- Vertical hollow shaft that carries and steers an underwater propeller pod. Twelve a year.
- Datum: the propeller's axis; heights are above it.
- Pod housing: a flat seat 57 mm across at 68 mm, with a 52 mm hole below it.
- Two plain bushes, bored 55.5 mm: the lower one's flange faces down at 250 mm and its middle is at 275 mm; the upper one's flange faces up at 545.4 mm. A lip seal for a 55 mm shaft sits between them.
- Steering gear: 50 mm bore, from 545.5 to 605.5 mm, on a 14 x 9 x 56 mm key. Above it comes a lock nut M45 x 1.5, 13 mm wide.
- Three 12 mm motor leads and one of 5 mm pass through. At the foot they spread side by side.
- Thrust 1,400 N at the datum; steering torque up to 200 N m. Salt water up to the seal.
- The pod is bonded electrically to the hull through this shaft and the steering gear.

Leads inside and bending outside ask for a thick tube. I turn it from 6061-T6, which can be welded to an aluminium pod, and anodise it after that weld. The gear seat, its shoulder and the thread are masked, to keep the bond to the hull.

The bore is 31.75 mm, just over the 28 mm that the three power leads need. The lowest 76 mm opens to 44 mm so that they can lie abreast and turn into the pod; a 15 mm taper joins the two.

Bending peaks at the lower bush: 1,400 N x 275 mm on 14,500 mm3 is 27 MPa.

A 62 mm collar under the lower bush stops the shaft from rising. Above it the fits step down, so bushes, gear and nut all pass over the top: 54.96 mm journal, 49.92 mm gear seat, M45 thread.

The keyway is 5.5 mm deep and leaves 3.6 mm of wall. Its sides are 4.46 mm high, as the shaft is round, and straight for 42 mm. At 200 N m the key presses with 8 kN on 187 mm2, or 43 MPa.

The model, in OpenSCAD:

```openscad
/*
Stock. z = 0 is its seat on the pod, 68 mm above the propeller's axis.

POD_Z, TRUNK_Z, STEER_Z and the capitals worked out from them count from 170 mm below that axis.
*/

$fn = 96;
eps = 0.01;

THICK = 6.35;
POD_Z = 170;
STOCK_SEAT = 68;
STOCK_NUT = [45, 65, 13];
WHEEL_KEY = [14, 9, 56, 5.5];
STOCK_D = 56;
STOCK_BORE = 31.75;
JOURNAL = 55;
WHEEL_SEAT = 50;
STOCK_SPIGOT = 52;
STOCK_THREAD = STOCK_NUT[0];
RELIEF_DEPTH = 2.4;
// the leads enter its foot abreast
STOCK_MOUTH = 44;
MOUTH_DEPTH = 70;
MOUTH_TAPER = 15;
STOCK_COLLAR = [62, 12];
TRUNK_Z = 425;
CARRIER_HEAD = [88, 4];
BUSH_FLANGE = 5;
STEER_Z = 700;
STEER_TOP = STEER_Z + THICK;
CARRIER_TOP = STEER_TOP + CARRIER_HEAD[1];
WHEEL_Z = CARRIER_TOP + BUSH_FLANGE + 0.15;
WHEEL_HUB = 60;
STOCK_TOP = WHEEL_Z + WHEEL_HUB + STOCK_NUT[2] + 3;

function unit(v) = v / norm(v);
function xy(p) = [p[0], p[1]];

// The points that replace a square corner p between a and b: two for a chamfer, an arc for a negative size.
function corner(a, p, b, size) =
    let (u = unit(a - p), v = unit(b - p), s = abs(size), steps = size > 0 ? 1 : $fn / 4)
    [for (i = [0 : steps])
        let (t = 90 * i / steps)
        p + s * (u * (1 - sin(t)) + v * (1 - cos(t)))];

// Revolves [radius, z] points about z. A third number chamfers that corner, or rounds it if negative.
module turned(outline) {
    n = len(outline);
    rotate_extrude()
        polygon([
            for (i = [0 : n - 1])
                let (p = outline[i])
                each len(p) > 2
                    ? corner(xy(outline[(i + n - 1) % n]), xy(p), xy(outline[(i + 1) % n]), p[2])
                    : [p]
        ]);
}

// A round-ended keyway on the +y side of a shaft along z.
module keyway(key, shaft_d, z) {
    translate([0, shaft_d / 2 - key[3], z])
        rotate([-90, 0, 0])
            hull()
                for (side = [-1, 1])
                    translate([0, side * (key[2] - key[0]) / 2, 0])
                        cylinder(d = key[0], h = key[1]);
}

STOCK_Z = POD_Z + STOCK_SEAT;
WHEEL_KEY_Z = WHEEL_Z + WHEEL_HUB / 2 - 1;

inner = STOCK_BORE / 2;
collar = TRUNK_Z - BUSH_FLANGE - 0.15 - STOCK_Z;
wheel = WHEEL_Z - STOCK_Z;
top = STOCK_TOP - STOCK_Z;
journal = JOURNAL / 2 - 0.02;
seat_r = WHEEL_SEAT / 2 - 0.04;
relief = (STOCK_THREAD - RELIEF_DEPTH) / 2;
flare = collar - STOCK_COLLAR[1];
rim = STOCK_COLLAR[0] / 2;
mouth = STOCK_MOUTH / 2;

difference() {
    turned([
        [inner, MOUTH_DEPTH + MOUTH_TAPER],
        [mouth, MOUTH_DEPTH],
        [mouth, -6, -2.5],
        [STOCK_SPIGOT / 2 - 0.1, -6, 0.5],
        [STOCK_SPIGOT / 2 - 0.1, 0],
        [STOCK_D / 2, 0],
        [STOCK_D / 2, flare - 6],
        [rim, flare],
        [rim, collar, 0.5],
        [journal, collar],
        [journal, wheel, 0.8],
        [seat_r, wheel],
        [seat_r, wheel + WHEEL_HUB - 1, 0.5],
        [relief, wheel + WHEEL_HUB - 1],
        [relief, wheel + WHEEL_HUB + 2],
        [STOCK_THREAD / 2, wheel + WHEEL_HUB + 2],
        [STOCK_THREAD / 2, top, 1.2],
        [inner, top, 1]
    ]);
    keyway(WHEEL_KEY, WHEEL_SEAT, WHEEL_KEY_Z - STOCK_Z);
}
```
